Leads exhaust gas from a 70 cm³ four-stroke engine, 7,000 rpm, out of its plastic fairing. Datum: centre of the exhaust port's face, with the port's axis pointing outward and 8° down.

- The port has a locating recess 14.3 mm across and 2.5 mm deep; the gas passage behind it is 11 mm.
- A flange 3 mm thick will be welded round the pipe, against the port's face. Its two M4 screws sit 14 mm above and below the axis and are tightened with a straight key from outside.
- The fairing's skin lies 16 mm out, with a 64 mm opening. It must stay cool.
- The propeller turns 145 mm aft of the axis.
- Gas should leave mainly aft.
- Hot gas near 700 °C, vibration, rain.
- Annual need: two.

Heat and vibration call for steel, and rain for a stainless one: 304 tube, 14 mm across with a 1.5 mm wall. Its 11 mm bore matches the port. The engine draws 0.0041 m³/s, which at 700 °C swells about 3.4 times and leaves at roughly 145 m/s.

The pipe's root enters the port's recess by 2 mm and centres itself there. From its end the first leg runs straight for 93 mm, so the bend begins 75 mm outside the fairing's skin. The bend lies in a nearly level plane, while the screws sit above and below, so a straight key passes it.

The bend turns the gas 75° aft on a radius of 28 mm, twice the tube's diameter, which an ordinary bending die can form. A 32 mm end leg follows. The mouth lies about 52 mm aft of the port's axis, and so stays more than 90 mm ahead of the propeller.

CAD program (OpenSCAD, mm):

```openscad
// Exhaust pipe. Starts along x and bends toward y, which is aft; its root is a spigot in the cylinder head. The origin lies on the root's end, 2 mm inside the port's face.

$fn = 192;

EXHAUST_D = 14;
EXHAUST_WALL = 1.5;
EXHAUST_LEGS = [93, 32];
EXHAUST_R = 28;
EXHAUST_BEND = 75;

eps = 0.01;

first = EXHAUST_LEGS[0];
second = EXHAUST_LEGS[1];

// Round bar along the pipe's centreline, longer by over at both ends.
module run(r, over = 0) {
    translate([-over, 0, 0])
        rotate([0, 90, 0])
            cylinder(r = r, h = first + over + eps);

    translate([first, EXHAUST_R, 0]) {
        rotate([0, 0, -90])
            rotate_extrude(angle = EXHAUST_BEND)
                translate([EXHAUST_R, 0])
                    circle(r = r);

        rotate([0, 0, EXHAUST_BEND])
            translate([-eps, -EXHAUST_R, 0])
                rotate([0, 90, 0])
                    cylinder(r = r, h = second + over + eps);
    }
}

difference() {
    run(EXHAUST_D / 2);
    run(EXHAUST_D / 2 - EXHAUST_WALL, over = 1);
}
```
